- Job: main trough of a six-wheeled delivery robot; carries the suspension and keeps battery and drives dry. 300 a year.
- Datum: middle axle; x rearward, y from centre, z from ground (mm).
- Suspension blocks outside, at y ±170, x −180/145: M8 at x ±22, z 152/188; 4 mm dowels at x ±22, z 170. Steel posts back them. A wheel's blow: 100 N m.
- Shell brackets, x −296/−18/308: M6 at ±20, z 175.
- Sockets, 16 mm: x −110/80/210, z 150. Breathers, 25 mm: x −45, z 140.
- Controllers, 91 × 53 pattern: x −85/30/260, z 232.
- Deck seal at z 272; M5 at y ±151, x −305/−255/−200/−160/−95/15/125/165/255/337/369.
- Floor top z 115. M5: x −34/116/266, y ±127; pairs 30 apart about (−105,−85), (−275,60), (−82,0). M4: 108 apart about (−180,70).
- Hatches: 148 × 118 at (−225,−75), 320 × 180 at (110,0); M5 8.5 outside.
- Separate end walls: x −348/411, sloping from z 150/203 to floor −324/306.
- Puddles, salt.

The trough has to be frame and housing at once, so I fold it from one 3 mm sheet of 5052, which bends at a 3 mm radius, welds well and resists salt. The sides then have no seam along the floor that could leak. Screws and dowels still go through them, and each dowel's slot leaves 1 mm open, so the blocks and shell brackets must be bedded in sealant, and the screws through walls and floor set in it, to keep the bay dry.

The walls stand at the blocks' faces, and their tops turn inward as ledges 30 mm wide. These stiffen the edges and give the deck's seal a flat seat. Their ends are mitred for the end walls' flanges. The ledges are folded first, then the walls.

A 100 N m blow over screw rows 36 mm apart is 2.8 kN, too much to leave to the sheet alone, so the M8 holes pass through to the steel posts. Of each block's two dowels, one sits in a 4.1 mm hole and the other in a slot 5 mm long, which takes up pitch errors.

The edges of the ends and hatch openings are broken by 0.3 mm, because powder coat thins on a sharp edge.

The model, in build123d:

```python
"""Pan."""

import math
from functools import cache
from build123d import *

SIDES = (-1, 1)
AXLE_PITCH = 290
PIVOT_X, PIVOT_Z = AXLE_PITCH / 2, 185
ROOT_X = -180
DOWEL_HOLE = 4.1
DOWEL_SLOT = 5
BLOCK_DOWEL_Z = 170
BLOCK_PITCH = 44
BLOCK_ROWS = (152, 188)
DOUBLER_PITCH = 40
SILL_X = (-296, -18, 308)
SILL_WALL_HOLES = [(-20, -28), (20, -28)]
SHEET = 3
BEND_R = 3
OUT_R = SHEET + BEND_R
PAN_Y = 170
FLOOR_Z = 112
PAN_TOP = 272
PAN_NOSE, PAN_TAIL, PAN_CHIN, FLOOR_X, TAIL_SLOPE = -348, 411, 150, (-324, 306), 41
LEDGE_Y = 140
LEDGE_SCREW_Y = 151
WELD_GAP = 0.2
EDGE_BREAK = 0.3
BELLY_AT = (110, 0)
BELLY_SIZE = (320, 180)
BELLY_LAP = 17
PORT_X, PORT_Z = (-110, 80, 210), 150  # the motors' sockets
BREATHER_AT = (-45, 140)
BREATHER_D = 25
DECK_SCREW_X = (-305, -255, -95, 15, 255)
TAIL_SCREW_X = (337, 369)
RAIL_SCREW_X = (-34, 116, 266)
RAIL_SCREW_Y = 127
DRIVER_X = (-85, 30, 260)
DRIVER_Z = 232
DRIVER_HOLES = (91, 53)
POWER_AT = (-225, -75)
POWER_SIZE = (140, 110)
TRAY_SIZE = (POWER_SIZE[0] + 8, POWER_SIZE[1] + 8)
CONTACTOR_AT = (-105, -85)
CONVERTER_AT = (-275, 60)
BACKUP_AT = (-180, 70)
STRAP_PITCH = 108
PORT_D = 16
SOCKET_AT = (-82, 0)
UNIT_PITCH = 30
SILL_Z = 203
CLEAR = {3: 3.4, 4: 4.5, 5: 5.5, 6: 6.6, 8: 9}
CLINCH = {4: (5.4, 7.9), 5: (6.4, 8.7)}
STANDOFF_D = 4.2
PORT_PLAY = 0.2
X, Y, Z = Vector(1, 0, 0), Vector(0, 1, 0), Vector(0, 0, 1)


def tan(a): return math.tan(math.radians(a))


def facing(origin, normal, x_dir=None):
    """The plane at origin that looks along normal."""
    normal = Vector(normal).normalized()
    x_dir = Vector(x_dir) if x_dir is not None else Y if abs(normal.X) > 0.7 else X
    return Plane(origin, x_dir - normal * x_dir.dot(normal), normal)


def xz(y):
    """Sketch coordinates x and z at that y; it looks toward -y."""
    return Plane.XZ.offset(-y)


def grid(a, b, at=(0, 0)):
    return [(at[0] + i * a / 2, at[1] + j * b / 2) for i, j in ((-1, -1), (1, -1), (1, 1), (-1, 1))]


def pair(pitch, at=(0, 0)):
    return [(at[0], at[1] + side * pitch / 2) for side in SIDES]


def slab(x0, x1, y0, y1, z0, z1):
    return Solid.make_box(abs(x1 - x0), abs(y1 - y0), abs(z1 - z0), Plane((min(x0, x1), min(y0, y1), min(z0, z1))))


def rod(d, start, way, length):
    return Solid.make_cylinder(d / 2, length, facing(start, way))


def outline(points, plane=Plane.XY, radius=0):
    """A face through points (u, v) or (u, v, corner radius)."""
    face = Face(Wire.make_polygon([(p[0], p[1], 0) for p in points]))
    for p in points:
        if r := (p[2] if len(p) > 2 else radius):
            face = face.fillet_2d(r, [face.vertices().sort_by_distance((p[0], p[1], 0))[0]])
    return plane.location * (face if face.normal_at().Z > 0 else -face)


def rounded(u0, u1, v0, v1, r, plane=Plane.XY):
    return outline([(u0, v0), (u1, v0), (u1, v1), (u0, v1)], plane, r)


def drill(plane, points, d, depth):
    """Holes into the plane, from 1 above it."""
    add([rod(d, plane.from_local_coords((*p, 1)), -plane.z_dir, depth + 1) for p in points], mode=Mode.SUBTRACT)


def hole_and_slot(plane, points, d, depth):
    """For two dowels in a row along the plane's x: the first sits in a hole, and the second in a slot that takes up their pitch."""
    drill(plane, points[:1], d, depth)
    with BuildSketch(plane) as slot:
        with Locations(points[1]):
            SlotOverall(DOWEL_SLOT, d)
    extrude(slot.sketch, -depth, mode=Mode.SUBTRACT)


def elbow(centre, start, end, length, t=SHEET, r=BEND_R):
    """A square bend about a line through centre, from the radius start to the radius end; length is (from, to) along start x end."""
    centre, start, axis = Vector(centre), Vector(start), Vector(start).cross(Vector(end))
    corners = [centre + start * a + axis * b for a, b in ((r, length[0]), (r + t, length[0]), (r + t, length[1]), (r, length[1]))]
    return Solid.revolve(Face(Wire.make_polygon(corners)), 90, Axis(centre, axis))


BLOCK_HOLES = [(u, z - PIVOT_Z) for u in (-BLOCK_PITCH / 2, BLOCK_PITCH / 2) for z in BLOCK_ROWS]
BLOCK_DOWELS = [(side * BLOCK_PITCH / 2, BLOCK_DOWEL_Z - PIVOT_Z) for side in SIDES]
DOUBLER_NUTS = [(side * DOUBLER_PITCH / 2, PAN_Y - SHEET - LEDGE_SCREW_Y) for side in SIDES]
PAN_KNEE = FLOOR_Z + (PAN_TAIL - FLOOR_X[1]) * tan(TAIL_SLOPE)
CHIN_SLOPE, LEDGE_W = math.degrees(math.atan2(PAN_CHIN - FLOOR_Z, FLOOR_X[0] - PAN_NOSE)), PAN_Y - LEDGE_Y
FLOOR_TOP = FLOOR_Z + SHEET
BULKHEAD_HOLES, BOGIE_HOLES = [[(x + u, side * LEDGE_SCREW_Y) for u, _ in DOUBLER_NUTS for side in SIDES] for x in (ROOT_X, PIVOT_X)]
DECK_HOLES, TAIL_HOLES = [[(x, side * LEDGE_SCREW_Y) for x in row for side in SIDES] for row in (DECK_SCREW_X, TAIL_SCREW_X)]
UNIT_HOLES = [p for at in (CONTACTOR_AT, CONVERTER_AT, SOCKET_AT) for p in pair(UNIT_PITCH, at)]
RAIL_HOLES = [(x, side * RAIL_SCREW_Y) for x in RAIL_SCREW_X for side in SIDES]
STRAP_HOLES = pair(STRAP_PITCH, BACKUP_AT)
OPENINGS = ((POWER_AT, TRAY_SIZE), (BELLY_AT, BELLY_SIZE))  # in the floor: under the power board, and to reach the wheel controllers


def round_opening(size, centre=(0, 0), lap=0, z=0):
    """An opening in the floor, or with a lap its plate."""
    u, v = size[0] / 2 + lap, size[1] / 2 + lap
    return rounded(centre[0] - u, centre[0] + u, centre[1] - v, centre[1] + v, max(4, lap / 2), Plane.XY.offset(z))


def plate_holes(size, centre=(0, 0)):
    """Screws round an opening, 115 apart at most."""
    length, width = size[0] + BELLY_LAP, size[1] + BELLY_LAP
    spans = math.ceil(length / 115)
    holes = [(length * (k / spans - 0.5), side * width / 2) for k in range(spans + 1) for side in SIDES] + [(side * length / 2, 0) for side in SIDES]
    return [(centre[0] + u, centre[1] + v) for u, v in holes]


def on_chin(z):
    return FLOOR_X[0] - (z - FLOOR_Z) / tan(CHIN_SLOPE)


def on_slope(z):
    return FLOOR_X[1] + (z - FLOOR_Z) / tan(TAIL_SLOPE)


@cache
def pan_channel():
    """A folded channel; with its nose and tail welded in, the closed bay of the battery and the drives."""
    low, high, flat = FLOOR_Z + OUT_R, PAN_TOP - OUT_R, PAN_Y - OUT_R
    front, back = on_chin(FLOOR_TOP) - 1, on_slope(FLOOR_TOP) + 1
    wall = [(front, low), (back, low), (on_slope(low + 4), low + 4), (PAN_TAIL, PAN_KNEE), (PAN_TAIL, high), (PAN_NOSE, high), (PAN_NOSE, PAN_CHIN), (on_chin(low + 4), low + 4)]
    mitred = [(PAN_NOSE + OUT_R + WELD_GAP, flat), (PAN_TAIL - OUT_R - WELD_GAP, flat), (PAN_TAIL - LEDGE_W - WELD_GAP, LEDGE_Y), (PAN_NOSE + LEDGE_W + WELD_GAP, LEDGE_Y)]
    with BuildPart() as pan:
        add(slab(front, back, -flat, flat, FLOOR_Z, FLOOR_TOP))
        for side in SIDES:
            add(elbow((0, side * flat, low), -Z, Y * side, sorted((side * front, side * back))))
            extrude(outline(wall, xz(side * PAN_Y)), SHEET, dir=-Y * side)
            add(elbow((0, side * flat, high), Y * side, Z, sorted((side * PAN_NOSE, side * PAN_TAIL))))
            extrude(outline([(x, side * y) for x, y in mitred], Plane.XY.offset(PAN_TOP)), SHEET, dir=-Z)
        walls = xz(-PAN_Y)
        drill(walls, [(x + u, SILL_Z + v) for x in SILL_X for u, v in SILL_WALL_HOLES], CLEAR[6], 2 * PAN_Y)
        drill(walls, [(x + u, PIVOT_Z + v) for x in (ROOT_X, PIVOT_X) for u, v in BLOCK_HOLES], CLEAR[8], 2 * PAN_Y)
        for x in (ROOT_X, PIVOT_X):
            hole_and_slot(walls, [(x + u, PIVOT_Z + v) for u, v in BLOCK_DOWELS], DOWEL_HOLE, 2 * PAN_Y)
        drill(walls, [(x, PORT_Z) for x in PORT_X], PORT_D + PORT_PLAY, 2 * PAN_Y)
        drill(walls, [BREATHER_AT], BREATHER_D + PORT_PLAY, 2 * PAN_Y)
        drill(walls, [p for x in DRIVER_X for p in grid(*DRIVER_HOLES, (x, DRIVER_Z))], STANDOFF_D, 2 * PAN_Y)
        drill(Plane.XY.offset(PAN_TOP), DECK_HOLES + TAIL_HOLES, CLINCH[5][0], SHEET)
        drill(Plane.XY.offset(PAN_TOP), BULKHEAD_HOLES + BOGIE_HOLES, CLEAR[5], SHEET)
        floor = Plane.XY.offset(FLOOR_TOP)
        drill(floor, UNIT_HOLES + RAIL_HOLES, CLEAR[5], SHEET)
        drill(floor, STRAP_HOLES, CLEAR[4], SHEET)
        for centre, size in OPENINGS:
            extrude(round_opening(size, centre, 0, FLOOR_Z), SHEET, mode=Mode.SUBTRACT)
            drill(floor, plate_holes(size, centre), CLINCH[5][0], SHEET)
    return pan.part


@cache
def make_pan():
    """The cut edges of its ends and of its floor's openings are broken with a brush."""
    with BuildPart() as pan:
        add(pan_channel())
        floors, walls = (pan.faces().filter_by(axis).sort_by(SortBy.AREA)[-count:] for axis, count in ((Axis.Z, 2), (Axis.Y, 4)))
        ends = [e for face in floors + walls for e in face.outer_wire().edges().filter_by(Axis.X, reverse=True)]
        openings = [e for face in floors for wire in face.inner_wires() if len(wire.edges()) > 1 for e in wire.edges()]
        chamfer(ends + openings, EDGE_BREAK)
    return pan.part


result = make_pan()
```
